- Seals the joint between a motor's terminal box and the flat pad that it stands on.
- Datum: the centre of the box's underside.
- The box rests metal on metal on a land raised on its own underside, 78.5 x 50.5 mm with 1.5 mm corners. Round that land a step 0.8 mm high stays open.
- The box's foot ends at 85 x 57 mm; the pad reaches at least as far on every side.
- All screws and the cable opening lie inside the land.
- IP65, with coolant mist and oil; the pad can reach 110 °C.
- It has to stay in place while the box is set down on it.
- One per motor, 5,000 a year.

Since the metal land fixes the gap at 0.8 mm, the sheet's thickness alone sets the squeeze. A 1 mm sheet is pressed by a fifth, whatever the screws do. Common sheet can be 0.2 mm thinner, which would leave no squeeze at all, so it has to be ordered at 1 ± 0.1 mm; it's then pressed by 11 to 27%. Soft NBR of 50 Shore A resists oil and coolant and follows machined faces at that squeeze.

The strip is 3 mm wide. It has 0.25 mm of play round the land. Laid loose on the flat pad, so limp a ring could shift by more than that and be nipped under the land, which would hold the joint open. So it's slipped round the land with the box upside down, and a few dabs of grease in the step keep it there while the box is turned over and set down. Its outer edge comes to 85 x 57 mm, flush with the foot, so no groove is left outside to hold coolant. With every screw inside the land, the ring needs no holes.

It's cut from sheet on a steel-rule die, which is cheap enough for 5,000 a year. At 110 °C NBR is near its limit and will harden with time, so it should be renewed whenever the box comes off.

The part in CadQuery (millimetres):

```python
"""Box gasket."""

import cadquery as cq

GASKET_T = 1
GASKET_W = 3
GASKET_PLAY = 0.25
LAND_L, LAND_W, LAND_R = 78.5, 50.5, 1.5  # under the box, inside its gasket


def rounded(length, width, radius):
    return (
        cq.Workplane("XY")
        .rect(length, width)
        .extrude(GASKET_T)
        .edges("|Z")
        .fillet(radius)
    )


def grown_land(margin):
    return rounded(LAND_L + 2 * margin, LAND_W + 2 * margin, LAND_R + margin)


gasket = grown_land(GASKET_PLAY + GASKET_W).cut(grown_land(GASKET_PLAY))

result = gasket
```
